- Forms one long side of the base frame under a gas compressor, its motor and a pressure vessel.
- Datum: the top of the concrete plinth, and the long edge of the deck.
- Deck: a steel plate, 3,960 × 1,930, whose underside lies 295 above the plinth.
- Three cross members, as high as the frame and with square ends, reach to within 8 of the deck's long edge. Two stand at the deck's ends, and one, 630 wide, has its middle 1,230 from one end. The two at the ends also take the anchors.
- The plinth reaches 70 beyond the deck's long edge. Its top edge has a bevel of 10.
- Load: the unit weighs about 3 t, by estimate, and runs at 985 rpm.
- Indoors, at up to 45 °C.
- Two for each plant, 40 a year.

This side has to hold the deck 295 above the concrete and close the frame between its cross members. An angle folded from 8 plate does it: a web 295 high under the deck's edge, and a foot at the bottom. The foot rests on the plinth along all 3,960.

The foot points outward, 70 beyond the web, just as far as the plinth goes; its last 10 stand over the plinth's bevel. Above the fold's round corner the web's inner face is flat, so the cross members can be cut off square and welded straight against it. A foot on the inside would need a notch in each of them.

Weight hardly matters. Half of 3 t on 3,960 × 8 of web is 0.5 MPa. The web's middle stands 16 inside the line where the flat of the foot begins to bear, and this lever bends the fold with about 6 MPa, which is still very little for S235. The plate's thickness serves the long welds to the deck and the cross members.

Mild steel S235 is cut, folded once with an inside radius of 12, and painted. The piece has no holes, so the same one, turned end for end, fits both sides of the frame.

The part in OpenSCAD (millimetres):

```openscad
// Skid side.

$fn = 96;

COMPRESSOR_PLINTH = [6290, 10510, 1250, 3320, 580];
SKID_X0 = 6420;
SKID_X1 = 10380;
DECK_Z = 890;
DECK_T = 15;
SKID_T = 8;
SKID_FOOT = 70;
SKID_CHANNEL = [630, DECK_Z - DECK_T - COMPRESSOR_PLINTH[4], SKID_T];  // width, height, thickness

thickness = SKID_T;
length = SKID_X1 - SKID_X0;
radius = 1.5 * thickness;  // inside of the bend

// Points of an arc about c, from angle a0 to a1
function arc(c, r, a0, a1, n = $fn / 4) =
    [for (i = [0 : n]) let (a = a0 + (a1 - a0) * i / n) c + r * [cos(a), sin(a)]];

// An angle: its web lies against x = 0, its foot points toward +x.
// y is the height above the plinth, x runs outward from the deck's long edge, and z along the frame.
module skid_profile() {
    bend = [radius, thickness + radius];
    polygon(concat(
        [[-thickness, SKID_CHANNEL[1]]],
        arc(bend, radius + thickness, 180, 270),
        [[SKID_FOOT, 0], [SKID_FOOT, thickness]],
        arc(bend, radius, 270, 180),
        [[0, SKID_CHANNEL[1]]]
    ));
}

linear_extrude(height = length)
    skid_profile();
```
